A small liquid coupling needs its rear closed by a piece that also takes the tube. Depths are from the port's mouth.
- Tube fitting: 1/4-28 flat-bottom, floor 6.4 to 8.5 mm down, 1.5 mm passage. It is tightened to about 300 N mm while fingers hold this piece.
- Body, in PP-GF30: its end is at 9.6 mm, 8.2 mm in diameter up to 11.7, then 9.1 mm up to a shoulder at 13.9. The joint is permanent and tight, with no glue.
- Spring: 5.8 mm outside, seated at 8.9 mm. A cross-shaped valve tail, 4.1 mm across, also stops there and must not block the flow.
- A nut with an 11.75 mm bore, and a panel's D hole with its flat 5.56 mm from the axis, pass over the outside.
- 100 N sideways at the mouth; vacuum to 1 bar; buffers and 70% ethanol.
- Yearly need: 50,000.

The joint decides the resin: an ultrasonic weld needs the body's own PP-GF30. The cup has an 8.6 mm band that bites 0.25 mm a side into the 9.1 mm spigot over 1.2 mm. Flash traps lie before and behind it, and an 8.3 mm bore fits closely on the 8.2 mm pilot to keep melt out of the liquid.

The piece is injection moulded. An unscrewing core forms the port, with its flat floor at 7 mm. Two jaws form twelve round ribs for the fingers, none of them undercut against the jaws' travel. Between ribs the wall over the port's thread is 1.1 mm.

The barrel is 11.5 mm, so the nut clears it by 0.125 mm a side. A flat 5.5 mm from the axis lets it through the D hole.

The spring sits in a 6.1 mm pocket at the foot of a cone that leads it in. The 1.5 mm floor hole opens into a 3 mm funnel, so liquid still passes between the fins when the tail is down.

CAD program (FreeCAD, mm):

```python
"""Port cap."""

import FreeCAD as App
import Part
from FreeCAD import Vector
from math import acos, cos, hypot, radians, sin, sqrt, tan

DRAFT_ANGLE = 0.6
DRAFT = tan(radians(DRAFT_ANGLE))
EDGE_R = 0.15
CORNER_R = 0.3
THREAD_D = 12.7  # the body's panel thread; here it only sizes the box that cuts the flat
KEY_Y = 5.5  # flat on the barrel, in line with the body's, for the panel's D hole of 12.7 by 11.91
SHOULDER_Z = -13.7  # on the body's own z, as are SPIGOT_END, WELD_Z and CAP_AT; subtract CAP_AT for the depth from the port's mouth
SPIGOT_D, PILOT_D, SPIGOT_L = 9.1, 8.2, 4.3  # welded into the cap; the pilot shuts the melt off from the liquid
WELD_BITE, WELD_L, TRAP_L = 0.25, 1.2, 1  # shear joint, its bite on each side, with a flash trap before and behind it
SPIGOT_END, WELD_Z = SHOULDER_Z - SPIGOT_L, SHOULDER_Z - TRAP_L - WELD_L
CAP_D, CAP_L, CAP_TURN = 11.5, 13.9, 230
PORT_D = 6.35
PORT_DEPTH, PORT_HOLE_D = 7, 1.5
RING_D, RING_H = 7.9, 0.15
RIM_D, RIM_AF, RIM_T, RIM_BLEND = 11.1, 10.5, 1.1, 3
GRIP_D, GRIP_CORE_D, GRIP_END = 10.6, 8.6, 8.5
RIB_R, RIB_ROOT_R, RIB_STEP, RIBS_A_SIDE = 0.8, 0.25, 33, 5
TRAP_D, PILOT_PLAY = 9.4, 0.1
POCKET_D, POCKET_Z, POCKET_WALL = 6.1, 8.9, 0.2  # spring seat, at the foot of a cone that leads the spring in
FUNNEL_D, FUNNEL_DEPTH = 3, 0.8  # keeps the hole open under the valve's tail
CAP_AT = SHOULDER_Z - CAP_L

ORIGIN = Vector(0, 0, 0)
X, Y, Z = Vector(1, 0, 0), Vector(0, 1, 0), Vector(0, 0, 1)


def line(start, end):
    return Part.LineSegment(start, end).toShape()


def arc(centre, start, end):
    """The shorter arc about centre from start to end."""
    middle = (start + end - centre * 2).normalize() * (start - centre).Length
    return Part.Arc(start, centre + middle, end).toShape()


def mirrored(edges, normal):
    return [e.mirror(ORIGIN, normal) for e in edges]


def face(edges):
    return Part.Face(Part.Wire(Part.sortEdges(edges)[0]))


def profile(*corners):
    """Half section about z, from corners (diameter, z) or (diameter, z, radius)."""
    points = [Vector(d / 2, 0, z) for d, z, *_ in corners]
    edges, ends = [], []
    for i, (d, z, *radius) in enumerate(corners):
        point = points[i]
        start = end = point
        if radius:
            r = radius[0]
            back = (points[i - 1] - point).normalize()
            ahead = (points[(i + 1) % len(points)] - point).normalize()
            half = back.getAngle(ahead) / 2
            start, end = point + back * (r / tan(half)), point + ahead * (r / tan(half))
            centre = point + (back + ahead).normalize() * (r / sin(half))
            edges.append(arc(centre, start, end))
        ends.append((start, end))
    for i in range(len(ends)):
        edges.append(line(ends[i - 1][1], ends[i][0]))
    return face(edges)


def key_flat(start, end):
    """What the key flat takes off on -y."""
    return Part.makeBox(THREAD_D, THREAD_D, end - start, Vector(-THREAD_D / 2, -KEY_Y - THREAD_D, start))


def drafted(d, length):
    """The diameter that a bore of d has grown to after that length."""
    return d + 2 * length * DRAFT


def cap_port():
    """The port at its major diameter; an unscrewing core forms its thread."""
    return profile((0, 0), (PORT_D, 0), (PORT_D, PORT_DEPTH, CORNER_R), (0, PORT_DEPTH))


def cap_cup():
    """Floor hole, funnel, spring pocket and its cone, the pilot's bore, the band that is welded, and the outer flash trap."""
    pilot_d, band_d = PILOT_D + PILOT_PLAY, SPIGOT_D - 2 * WELD_BITE
    floor, band_start, band_end = SPIGOT_END - CAP_AT - PILOT_PLAY, WELD_Z - CAP_AT - TRAP_L, CAP_L - TRAP_L
    return profile((0, PORT_DEPTH), (PORT_HOLE_D, PORT_DEPTH), (PORT_HOLE_D, POCKET_Z - FUNNEL_DEPTH), (FUNNEL_D, POCKET_Z),
                   (POCKET_D, POCKET_Z, EDGE_R), (POCKET_D, POCKET_Z + POCKET_WALL), (pilot_d, floor, EDGE_R),
                   (drafted(pilot_d, band_start - floor), band_start - EDGE_R), (drafted(band_d, -TRAP_L - WELD_L), band_start),
                   (band_d, band_end), (drafted(TRAP_D, -TRAP_L), band_end + EDGE_R), (TRAP_D, CAP_L), (0, CAP_L))


def grip_section():
    """Round ribs whose outer flanks run along y, the way the mould's jaws open, and a rib on each seam."""
    rib_circle = GRIP_D / 2 - RIB_R
    core_r = GRIP_CORE_D / 2
    root_circle, root_reach = core_r + RIB_ROOT_R, RIB_R + RIB_ROOT_R
    root_turn = acos((rib_circle**2 + root_circle**2 - root_reach**2) / (2 * rib_circle * root_circle))

    # One quarter, from the rib on the seam to the middle rib
    quarter = []
    centre, radius, start = Vector(RIM_AF / 2 - EDGE_R - RIB_R, 0, 0), RIB_R, None
    for k in range(RIBS_A_SIDE // 2, -1, -1):
        angle = radians(RIB_STEP * k)
        rib = Vector(rib_circle * sin(angle), rib_circle * cos(angle), 0)

        # Root at the foot of the outer flank
        x = rib.x + root_reach
        root = Vector(x, sqrt((radius + RIB_ROOT_R)**2 - (x - centre.x)**2), 0)
        touch = centre + (root - centre) * (radius / (radius + RIB_ROOT_R))
        if start is None:
            seam_end = arc(centre, Vector(touch.x, -touch.y, 0), touch)
        else:
            quarter.append(arc(centre, start, touch))
        foot, shoulder = root - X * RIB_ROOT_R, rib + X * RIB_R
        quarter += [arc(root, touch, foot), line(foot, shoulder)]

        # Round end, and its root on the core
        if k:
            root = Vector(sin(angle - root_turn), cos(angle - root_turn), 0) * root_circle
            rib_end = rib + (root - rib) * (RIB_R / root_reach)
            centre, radius, start = ORIGIN, core_r, root * (core_r / root_circle)
            quarter += [arc(rib, shoulder, rib_end), arc(root, rib_end, start)]

    side = quarter + mirrored(quarter, Y) + [seam_end]
    middle_end = Part.Arc(Vector(RIB_R, rib_circle, 0), Vector(0, GRIP_D / 2, 0), Vector(-RIB_R, rib_circle, 0)).toShape()
    return face(side + mirrored(side, X) + [middle_end] + mirrored([middle_end], Y))


def cap_rim():
    """End rim with a flat at each seam, and the raised ring round the port."""
    rim_r = RIM_D / 2
    x = RIM_AF / 2 - RIM_BLEND
    centre = Vector(x, sqrt((rim_r - RIM_BLEND)**2 - x**2), 0)
    flat_end, round_end = centre + X * RIM_BLEND, centre * (rim_r / (rim_r - RIM_BLEND))
    blend = arc(centre, flat_end, round_end)
    side = [line(Vector(flat_end.x, -flat_end.y, 0), flat_end), blend] + mirrored([blend], Y)
    crown = Part.Arc(round_end, Vector(0, rim_r, 0), Vector(-round_end.x, round_end.y, 0)).toShape()
    outline = face(side + mirrored(side, X) + [crown] + mirrored([crown], Y))
    rim = outline.translated(Vector(0, 0, RING_H)).extrude(Vector(0, 0, RIM_T))
    rim = rim.makeFillet(EDGE_R, [e for e in rim.Edges if all(abs(v.Z - RING_H) < 0.001 for v in e.Vertexes)])
    return rim.fuse(Part.makeCylinder(RING_D / 2, RING_H)).removeSplitter()


# Barrel, and the ribbed grip blended into it
barrel = profile((0, GRIP_END), (CAP_D, GRIP_END, EDGE_R), (CAP_D, CAP_L), (0, CAP_L)).revolve(ORIGIN, Z, 360)
barrel = barrel.cut(key_flat(0, CAP_L).rotated(ORIGIN, Z, -CAP_TURN))
grip = grip_section().translated(Vector(0, 0, GRIP_END)).extrude(Vector(0, 0, RING_H + RIM_T / 2 - GRIP_END))
cap = barrel.fuse(grip).removeSplitter()
cap = cap.makeFillet(EDGE_R, [e for e in cap.Edges if all(
    abs(v.Z - GRIP_END) < 0.001 and hypot(v.X, v.Y) < GRIP_D / 2 + 0.01 for v in e.Vertexes)])
cap = cap.fuse(cap_rim()).removeSplitter()
cap = cap.cut(cap_port().revolve(ORIGIN, Z, 360))
cap = cap.cut(cap_cup().revolve(ORIGIN, Z, 360))

result = cap.removeSplitter()
Part.show(result)
```
